The bumper of a floor-cleaning robot ends 38 mm above the floor. We want a soft edge below it that closes part of the gap and gives when it meets a mat or a shoe. It should hang at least 8 mm below the bumper, but stay 20 mm off the floor, because the foot of a ramp rises under the nose.

It goes on the bumper's inner face. Datum: floor below the drive axle's middle, y rearward. The bumper's outside runs through (x, y) = (±327, −402), (±327, −419) and (±166, −582), with corners of 14 mm radius. The wall is 3.5 mm thick and leans inward by 1.5° toward the top. Behind it, everything above z 66 is taken by ribs and steel. From y −405 rearward, a steel leg on each side, its outer face at x = ±312, reaches down to z 48.

Wet floors, detergent, daily scuffing. 1,500 a year.

The path has four bends of about 45°, with an inside radius of only 10.5 mm. A straight rubber strip glued round them would keep trying to open and would peel at the corners first. So the lip is moulded to the bumper's shape, pressed in EPDM, and lies there without strain.

It is 24 mm high, from z 28 to z 52. The upper 14 mm are the bond to the bumper's wall, and the lower 10 mm hang free. At 28 mm above the floor it clears the foot of a ramp. Its top stays 14 mm below the ribs and steel, except in the last 2 mm at each end, where it passes the steel leg with 8 mm between them sideways.

The section is 2.9 mm thick all the way round, soft enough to fold under a shoe. It follows the wall's slight lean, so the tape, 0.1 mm thick, touches over the full height. Tape holds badly on bare EPDM, so the lip's bonding face is primed first. The ends stop 1 mm short of the bumper's own.

The model, in CadQuery:

```python
"""Bumper lip."""

import cadquery as cq

WALL = 3.5
TAPE = 0.1
BUMPER_PLAN = [(-166, -582), (166, -582), (327, -419), (327, -300), (-327, -300), (-327, -419)]
BUMPER_Z, BUMPER_END = (38, 96), -402
LIP_Z, LIP_T = (28, 52), 3


def grown(points, by):
    """The anticlockwise polygon, with every side moved outward."""
    corners = [cq.Vector(*p) for p in points]
    normals = [(b - a).normalized().cross(cq.Vector(0, 0, 1)) for a, b in zip(corners, [*corners[1:], corners[0]])]
    return [(p + (n + m) * (by / (1 + n.dot(m)))).toTuple()[:2] for p, n, m in zip(corners, [normals[-1], *normals], normals)]


def outline(points, r):
    return cq.Sketch().polygon([*points, points[0]]).vertices().fillet(r).reset()


def bumper_form(inset):
    """The bumper below its shoulder."""
    low, shoulder = BUMPER_Z
    z0, z1 = low - 20, shoulder - inset * 0.4
    bottom = outline(grown(BUMPER_PLAN, -inset + 0.5), 14 - inset)
    top = outline(grown(BUMPER_PLAN, -inset - 1.5), 14 - inset)
    return (
        cq.Workplane("XY", origin=(0, 0, z0))
        .placeSketch(bottom, top.moved(cq.Location(cq.Vector(0, 0, z1 - z0))))
        .loft(ruled=True)
    )


band = (
    cq.Workplane("XY", origin=(-350, -600, LIP_Z[0]))
    .box(700, BUMPER_END - 1 + 600, LIP_Z[1] - LIP_Z[0], centered=False)
)

lip = bumper_form(WALL + TAPE).intersect(band).cut(bumper_form(WALL + LIP_T))

result = lip
```
